Front frame of a door-mounted controller; 10,000 yearly, front IP54, V-0. Datum: centre of the 160x220 opening on the door's face; x down, y right, z forward. Limits: 195x270, z 12.

- Board 153x213, front z-2.4, 1.6 thick. Screws 2.9x9.5: (39.5,7.5) (39.5,34) (39.5,64) (40,-36) (40,-61) (11,4) (-7,46) (-6,85) (-55,46) (-60,-74) (0,-73). Locating hole 3.2: (20,97); slot 3.2x4.5: (20,-97).
- Cover: inside 154.6x214.6; screws (±45.7,±97) through 2mm more, 420N each.
- Keys Ø14.4: x24.5/54.5, y19.2/49.2/79.2; (-30,67.6), ringed by four arrows, radii 12.8–21.7. Ø13: x29/50.7, y-48.6. Mat beads 4mm above board; squeeze 0.8.
- Lamps: (18,9.7) (18,39.7) (48,39.7) (48,69.7); x19.3/60.4, y-48.6/-67.3. Status fields 13mm: x-48.2/-30/-11.8, y-83.
- Display 67.2x105.5, (-27.5,-14), front z3.5; window 63x104x2, (-30,-14).
- Film 155.4x199.4x0.5, notched for badge 8.6x80x1.5 at x-77.4.
- Gasket channel 1.1 wide, centreline 164.6x224.6 R8, floor z2.5.

One piece has to locate the board, display, keys and seals, so I mould it in flame-retardant ABS. At 10,000 a year that pays for the tool.

The flange is 175 x 240 mm and 10 mm high, with 2.5 mm walls. Ribs are 1.4 mm thick at the tip and, with 0.6° draft, up to 1.6 mm at the root. They stay thinner than the wall to limit sink marks.

Bosses of 6 mm have 2.3 mm pilots, 8.4 mm deep. Board screws reach 7.9 mm into them and cover screws 5.9 mm. Braces beside the cover screws spread their pull into the front.

A 1.4 mm rib fills the gasket's 1.1 mm channel with 0.3 mm of grip. Collars end 3.2 mm above the board, so they squeeze the 4 mm mats by 0.8 mm. Closely set arrow keys share two rings and four spokes.

Light wells keep each lamp's light in its own field. A bevelled recess takes the film below the rim, and a sunk pocket takes the badge. Two tapered pegs lead the board on.

CAD program (CadQuery, mm):

```python
"""Bezel. x and y are as in the brief; the door's face, the brief's z = 0, is at z = DOOR_Z = 34.5 here."""

import math

import cadquery as cq

DOOR_Z, FACE_Z, TOP_Z = 34.5, 42, 44.5
BOARD_Z = 30.5
PANEL_Z = 39
BOARD_T = 1.6
SHEET_T = 0.5
WINDOW_T = 2
BOARD_TOP, BED_Z = BOARD_Z + BOARD_T, FACE_Z - SHEET_T
PLAY, RIB, RIB_DRAFT, CORNER_R = 0.3, 1.4, 0.6, 2
BEZEL, BEZEL_R, EDGE_R, BEZEL_WALL, DRAFT = (175, 240), 19, 5, 2.5, 3
HOLLOW_R, BRACE_Z, BRACE_PITCH = 15, 34.5, 13
FACE, FACE_R, BEVEL, BEVEL_R = (156, 200), 3, 30, 1.5
NOTCH_X, NOTCH_HALF, NOTCH_MOUTH, NOTCH_R = -68.5, 39.5, 44, 7
BADGE_X, BADGE_HALF, BADGE_Z = (-82, -72.8), (41.5, 37), 42.8
SCOOP_Y, SCOOP_HALF, SCOOP_FLARE, SCOOP_DEPTH, SCOOP_R, SCOOP_SLOPE, SCOOP_BLEND = 111.4, 55, 1.7, 1.2, 10, 62, 3
GROOVE_Y, GROOVE_PITCH, GROOVE_W, GROOVE_DEPTH = 112.8, 2.1, 1.1, 0.6
GROOVE_ENDS = [(34.5, 39, 54), (36.5, 41.5, 57), (38.5, 43.5, 60)]
SCREEN_AT, SCREEN, SCREEN_R, WINDOW_LAP = (-30, -14), (56, 97), 1, 3.5
WINDOW_TAPE, FRAME_T, FRAME_W = 0.2, 1, 5.5  # room for the window's tape, and the frame that it is taped on
WINDOW_Z = BED_Z - WINDOW_T - WINDOW_TAPE
FRAME_Z = WINDOW_Z - FRAME_T
STATUS_PITCH, STATUS_Y = 18.2, -83
STATUS_AT = [(SCREEN_AT[0] + k * STATUS_PITCH, STATUS_Y) for k in (-1, 0, 1)]
WELL, WELL_Z = (13.5, 13.5), 33  # light wells behind the status fields
KEY_D = 15
BREAKER_D = 13.6
KEY_ROWS, KEY_COLUMNS, BREAKER_ROWS, BREAKER_Y = (24.5, 54.5), (19.2, 49.2, 79.2), (29, 50.7), -48.6
NAV_AT, NAV_IN, NAV_OUT, NAV_ARC, NAV_GAP = (SCREEN_AT[0], 67.6), 12.5, 22, 15, 4.8
NAV_R = (NAV_IN + NAV_OUT) / 2
MAT_T = 3
MAT_SQUEEZE = 0.8
WEB_REACH = 1.5
BEAD_H = 1
COLLAR_WALL = 1
NAV_RINGS = (10, 25)
COLLAR_Z = BOARD_TOP + MAT_T + BEAD_H - MAT_SQUEEZE
KEYS = {  # name: mat, diameter (0 for an arrow), x, y, turn
    "start": ("Command", KEY_D, KEY_ROWS[0], KEY_COLUMNS[2], 0),
    "stop": ("Command", KEY_D, KEY_ROWS[1], KEY_COLUMNS[2], 0),
    "manual": ("Command", KEY_D, KEY_ROWS[0], KEY_COLUMNS[1], 0),
    "auto": ("Command", KEY_D, KEY_ROWS[1], KEY_COLUMNS[1], 0),
    "test": ("Command", KEY_D, KEY_ROWS[0], KEY_COLUMNS[0], 0),
    "mute": ("Command", KEY_D, KEY_ROWS[1], KEY_COLUMNS[0], 0),
    "generator": ("Breaker", BREAKER_D, BREAKER_ROWS[0], BREAKER_Y, 0),
    "mains": ("Breaker", BREAKER_D, BREAKER_ROWS[1], BREAKER_Y, 0),
    "confirm": ("Navigation", KEY_D, *NAV_AT, 0),
    "down": ("Navigation", 0, NAV_AT[0] + NAV_R, NAV_AT[1], 0),
    "right": ("Navigation", 0, NAV_AT[0], NAV_AT[1] + NAV_R, 90),
    "up": ("Navigation", 0, NAV_AT[0] - NAV_R, NAV_AT[1], 180),
    "left": ("Navigation", 0, NAV_AT[0], NAV_AT[1] - NAV_R, 270),
}
LAMP_D, LAMP_OFFSET, MIMIC_ROWS, MIMIC_Y = 2.4, (-6.5, -9.5), (19.3, 60.4), -67.3
LAMP_AT = [(KEYS[k][2] + LAMP_OFFSET[0], KEYS[k][3] + LAMP_OFFSET[1]) for k in ("test", "manual", "auto", "stop")]
LAMP_AT += [(x, y) for x in MIMIC_ROWS for y in (BREAKER_Y, MIMIC_Y)]
PANELS = [(-1, 45.7, 28.5), (1, 44.5, 33)]  # sunk panels in the cover's ends: end, x, width; here only the first x counts, which places the cover screws and braces
CLIP_X = PANELS[0][1]
COVER_SCREW_Y = 97
PEG_X = 20
COVER_SCREWS = [(sx * CLIP_X, sy * COVER_SCREW_Y) for sx in (-1, 1) for sy in (-1, 1)]
BOARD_SCREWS = [(39.5, 7.5), (39.5, 34), (39.5, 64), (40, -36), (40, -61), (11, 4), (-7, 46), (-6, 85), (-55, 46), (-60, -74), (0, -73)]
PEGS = [(PEG_X, COVER_SCREW_Y), (PEG_X, -COVER_SCREW_Y)]
PEG_D = 2.9
PEG_TIP = 4
BOSS_D = 6
PILOT_D = 2.3
PILOT_DEPTH = 8.4
GASKET = (164.6, 224.6)
GASKET_R = 8
GASKET_H = 3
GASKET_Z = 36
GASKET_FLOOR = 1
GASKET_GRIP = 0.3
DISPLAY = (67.2, 105.5)
DISPLAY_Z = 35
DISPLAY_AT = (SCREEN_AT[0] + 2.5, SCREEN_AT[1])
NEST_Z = 33.5
NEST_LEAD = 0.7
BOARD = (153, 213)
BOARD_R = 3


def level(z):
    return cq.Workplane("XY", origin=(0, 0, z))


def grown(size, by):
    return size[0] + 2 * by, size[1] + 2 * by


def rounded_rect(plane, size, radius):
    """A rounded rectangle at each point of a workplane."""
    rect = cq.Workplane("XY").rect(*size).val()
    rect = rect.fillet2D(radius, rect.Vertices())
    return plane.eachpoint(lambda at: rect.moved(at), True)


def drafted(outline, height, taper):
    """A solid on each wire of an outline, narrowing by the taper angle, with sharp corners kept sharp."""
    rise = cq.Vector(0, 0, height)
    inset = abs(height) * math.tan(math.radians(taper))
    solids = []
    for wire in outline.vals():
        if taper > 0 and height > 0:
            solids.append(cq.Solid.extrudeLinear(wire, [], rise, taper))
        else:
            place = wire.location()
            end = wire.located(cq.Location()).offset2D(-inset, "intersection")[0]
            solids.append(cq.Solid.makeLoft([wire, end.moved(cq.Location(rise) * place)]))
    return cq.Workplane("XY").newObject(solids)


def face_outline(z, grow=0.0):
    """The face, notched round the badge."""
    x, y = FACE[0] / 2, FACE[1] / 2
    points = [(x, y), (-x, y), (-x, NOTCH_MOUTH), (NOTCH_X, NOTCH_HALF)]
    points += [(px, -py) for px, py in reversed(points)]
    face = level(z).polyline(points).close().val()
    face = face.fillet2D(FACE_R, [v for v in face.Vertices() if abs(v.X - NOTCH_X) > 1])
    face = face.fillet2D(NOTCH_R, [v for v in face.Vertices() if abs(v.X - NOTCH_X) < 1])
    outline = level(z).newObject([face]).toPending()
    return outline.offset2D(grow) if grow else outline


def scoop_outline(z, grow=0.0):
    run = 14
    near, far = SCOOP_HALF + grow, SCOOP_HALF + grow + run * SCOOP_FLARE
    y = SCOOP_Y - grow
    scoop = level(z).polyline([(-near, y), (near, y), (far, y + run), (-far, y + run)]).close().val()
    scoop = scoop.fillet2D(SCOOP_R, [v for v in scoop.Vertices() if v.Y < y + 1])
    return level(z).newObject([scoop]).toPending()


def key_hole(d):
    """A key's hole about its switch: round of diameter d, or an arrow's sector for d = 0."""
    if d:
        return level(PANEL_Z).circle(d / 2).extrude(BEZEL_WALL)
    tip = NAV_GAP / 2 * 2 ** 0.5
    sector = level(PANEL_Z).polyline([(tip, 0), (tip + NAV_OUT, -NAV_OUT), (tip + NAV_OUT, NAV_OUT)]).close().extrude(BEZEL_WALL)
    return (
        level(PANEL_Z)
        .center(NAV_OUT - NAV_ARC, 0)
        .circle(NAV_ARC)
        .extrude(BEZEL_WALL)
        .intersect(sector)
        .cut(level(PANEL_Z).circle(NAV_IN).extrude(BEZEL_WALL))
        .edges("|Z")
        .filter(lambda e: abs(e.Center().y) > 1)
        .fillet(1.3)
        .translate((-NAV_R, 0, 0))
    )


def bezel_hollow():
    """The room behind the bezel's even wall."""
    hollow = drafted(rounded_rect(level(DOOR_Z), grown(BEZEL, -BEZEL_WALL), HOLLOW_R), TOP_Z - BEZEL_WALL - DOOR_Z, DRAFT)
    hollow = hollow.faces(">Z").edges().fillet(EDGE_R - BEZEL_WALL)
    hollow = hollow.cut(drafted(face_outline(PANEL_Z, 1.2), TOP_Z - PANEL_Z, -BEVEL))
    z = TOP_Z - SCOOP_DEPTH - BEZEL_WALL
    under_scoop = scoop_outline(z, 1.5).extrude(BEZEL_WALL)
    under_badge = level(z).center(BADGE_X[0], 0).rect(26, 2 * NOTCH_MOUTH).extrude(BEZEL_WALL)
    return hollow.cut(under_scoop).cut(under_scoop.mirror("XZ")).cut(under_badge)


root = TOP_Z - BEZEL_WALL + 0.2
rib_z = GASKET_Z + GASKET_FLOOR
gasket_rib = (
    drafted(rounded_rect(level(rib_z), grown(GASKET, RIB / 2), GASKET_R + RIB / 2), root - rib_z, -RIB_DRAFT)
    .cut(drafted(rounded_rect(level(rib_z), grown(GASKET, -RIB / 2), GASKET_R - RIB / 2), root - rib_z, RIB_DRAFT))
    .faces("<Z")
    .edges()
    .chamfer(GASKET_GRIP)
)

# a ring carries the board's edge and locates the cover; braces spread the cover screws' pull
ribs = drafted(rounded_rect(level(BOARD_TOP), grown(BOARD, 0.5), BOARD_R), root - BOARD_TOP, -RIB_DRAFT)
ribs = ribs.cut(drafted(rounded_rect(level(BOARD_TOP), grown(BOARD, 0.5 - RIB), BOARD_R - RIB), root - BOARD_TOP, RIB_DRAFT))
braces = level(BRACE_Z).pushPoints([(0, -COVER_SCREW_Y), (0, COVER_SCREW_Y)]).rect(BOARD[0], RIB)
ribs = ribs.union(drafted(braces, root - BRACE_Z, -RIB_DRAFT))
for z, reach in ((BRACE_Z, BOARD[1] / 2), (GASKET_Z + GASKET_H, BEZEL[1] / 2 - BEZEL_WALL)):
    brace_at = [
        (sx * CLIP_X + k * BRACE_PITCH, sy * (COVER_SCREW_Y + reach) / 2)
        for sx in (-1, 1)
        for sy in (-1, 1)
        for k in (-1, 0, 1)
    ]
    braces = level(z).pushPoints(brace_at).rect(RIB, reach - COVER_SCREW_Y)
    ribs = ribs.union(drafted(braces, root - z, -RIB_DRAFT))
ribs = ribs.cut(face_outline(BED_Z - 1, 1).extrude(TOP_Z - BED_Z))

scoop = drafted(scoop_outline(TOP_Z - SCOOP_DEPTH), 2 * SCOOP_DEPTH, -SCOOP_SLOPE)
scoop = scoop.faces("<Z").edges().fillet(SCOOP_BLEND)

bezel = drafted(rounded_rect(level(DOOR_Z), BEZEL, BEZEL_R), TOP_Z - DOOR_Z, DRAFT)
bezel = bezel.faces(">Z").edges().fillet(EDGE_R)

# bevelled recess for the face sheet
bezel = bezel.cut(drafted(face_outline(FACE_Z), TOP_Z - FACE_Z + 1, -BEVEL))
bezel = bezel.newObject(bezel.faces(">Z").val().innerWires()[0].Edges()).fillet(BEVEL_R)
bezel = bezel.cut(face_outline(FACE_Z).extrude(-SHEET_T))

# grooved scoops along the short sides
bezel = bezel.cut(scoop).cut(scoop.rotate((0, 0, 0), (0, 0, 1), 180))
grooves = level(TOP_Z - SCOOP_DEPTH - GROOVE_DEPTH)
for k, (half, start, end) in enumerate(GROOVE_ENDS):
    y = GROOVE_Y + k * GROOVE_PITCH
    x = (start + end) / 2
    grooves = grooves.pushPoints([(0, -y), (0, y)]).slot2D(2 * half, GROOVE_W)
    grooves = grooves.pushPoints([(-x, -y), (x, -y), (-x, y), (x, y)]).slot2D(end - start, GROOVE_W)
bezel = bezel.cut(grooves.extrude(SCOOP_DEPTH + GROOVE_DEPTH))

(x0, x1), (y0, y1) = BADGE_X, BADGE_HALF
badge = (
    level(BADGE_Z)
    .polyline([(x0, -y0), (x1, -y1), (x1, y1), (x0, y0)])
    .close()
    .extrude(TOP_Z - BADGE_Z)
    .edges("|Z and >X")
    .fillet(5)
    .edges("|Z and <X")
    .fillet(2)
)
bezel = bezel.cut(badge).cut(bezel_hollow()).union(gasket_rib).union(ribs)

# screw bosses, and two pegs that lead the board in
screws = BOARD_SCREWS + COVER_SCREWS
bosses = level(BOARD_TOP).pushPoints(screws).circle(BOSS_D / 2)
bezel = bezel.union(drafted(bosses, PANEL_Z + 0.5 - BOARD_TOP, -RIB_DRAFT))
bezel = bezel.cut(level(BOARD_TOP).pushPoints(screws).circle(PILOT_D / 2).extrude(PILOT_DEPTH))
pegs = level(BOARD_Z).pushPoints(PEGS).circle(PEG_D / 2)
bezel = bezel.union(drafted(pegs, PANEL_Z + 0.5 - BOARD_Z, -RIB_DRAFT))
bezel = bezel.union(drafted(pegs, -PEG_TIP, 10))

# the window's frame, and ribs with a lead-in that the display is laid between
bezel = bezel.union(rounded_rect(level(FRAME_Z).center(*SCREEN_AT), grown(SCREEN, FRAME_W), CORNER_R).extrude(FRAME_T))
nest_x, nest_y = grown(DISPLAY, PLAY + RIB / 2)
side_ribs = level(NEST_Z).center(*DISPLAY_AT).rarray(nest_x, 80, 2, 2).rect(RIB, 14)
end_ribs = level(NEST_Z).center(*DISPLAY_AT).pushPoints([(0, -nest_y / 2), (0, nest_y / 2)]).rect(24, RIB)
for nest in (side_ribs, end_ribs):
    bezel = bezel.union(drafted(nest, PANEL_Z + 0.5 - NEST_Z, -RIB_DRAFT))
lead_in = level(NEST_Z).center(*DISPLAY_AT).rect(*grown(DISPLAY, PLAY + NEST_LEAD))
bezel = bezel.cut(drafted(lead_in, DISPLAY_Z - NEST_Z, BEVEL))

# a closed collar round each key seals on its mat
for mat, d in (("Command", KEY_D), ("Breaker", BREAKER_D)):
    keys = level(COLLAR_Z).pushPoints([key[2:4] for key in KEYS.values() if key[0] == mat])
    bezel = bezel.union(drafted(keys.circle(d / 2 + WEB_REACH + COLLAR_WALL), PANEL_Z - COLLAR_Z, -RIB_DRAFT))
    bezel = bezel.cut(drafted(keys.circle(d / 2 + WEB_REACH), PANEL_Z - COLLAR_Z, RIB_DRAFT))
collar_h = PANEL_Z + 0.5 - COLLAR_Z
for r in NAV_RINGS:
    ring = drafted(level(COLLAR_Z).center(*NAV_AT).circle(r + COLLAR_WALL / 2), collar_h, -RIB_DRAFT)
    ring = ring.cut(drafted(level(COLLAR_Z).center(*NAV_AT).circle(r - COLLAR_WALL / 2), collar_h, RIB_DRAFT))
    bezel = bezel.union(ring)
spokes = (
    level(COLLAR_Z)
    .center(*NAV_AT)
    .polarArray(sum(NAV_RINGS) / 2, 45, 360, 4)
    .rect(NAV_RINGS[1] - NAV_RINGS[0], COLLAR_WALL)
)
bezel = bezel.union(drafted(spokes, collar_h, -RIB_DRAFT))

# light wells, which the face sheet closes
wells = level(WELL_Z).pushPoints(STATUS_AT)
lamps = level(COLLAR_Z).pushPoints(LAMP_AT)
bezel = (
    bezel.union(drafted(rounded_rect(wells, grown(WELL, COLLAR_WALL), CORNER_R + COLLAR_WALL), PANEL_Z - WELL_Z, -RIB_DRAFT))
    .union(drafted(lamps.circle(LAMP_D / 2 + COLLAR_WALL), PANEL_Z - COLLAR_Z, -RIB_DRAFT))
    .cut(drafted(rounded_rect(wells, WELL, CORNER_R), FACE_Z - WELL_Z, RIB_DRAFT))
    .cut(drafted(lamps.circle(LAMP_D / 2), FACE_Z - COLLAR_Z, RIB_DRAFT))
)

# openings for keys and screen, and the window's pocket
for _, d, x, y, turn in KEYS.values():
    bezel = bezel.cut(key_hole(d).rotate((0, 0, 0), (0, 0, 1), turn).translate((x, y, 0)))
for z, lap, radius in ((FRAME_Z, 0, SCREEN_R), (WINDOW_Z, WINDOW_LAP + PLAY, CORNER_R)):
    bezel = bezel.cut(rounded_rect(level(z).center(*SCREEN_AT), grown(SCREEN, lap), radius).extrude(BED_Z - z))

result = bezel
```
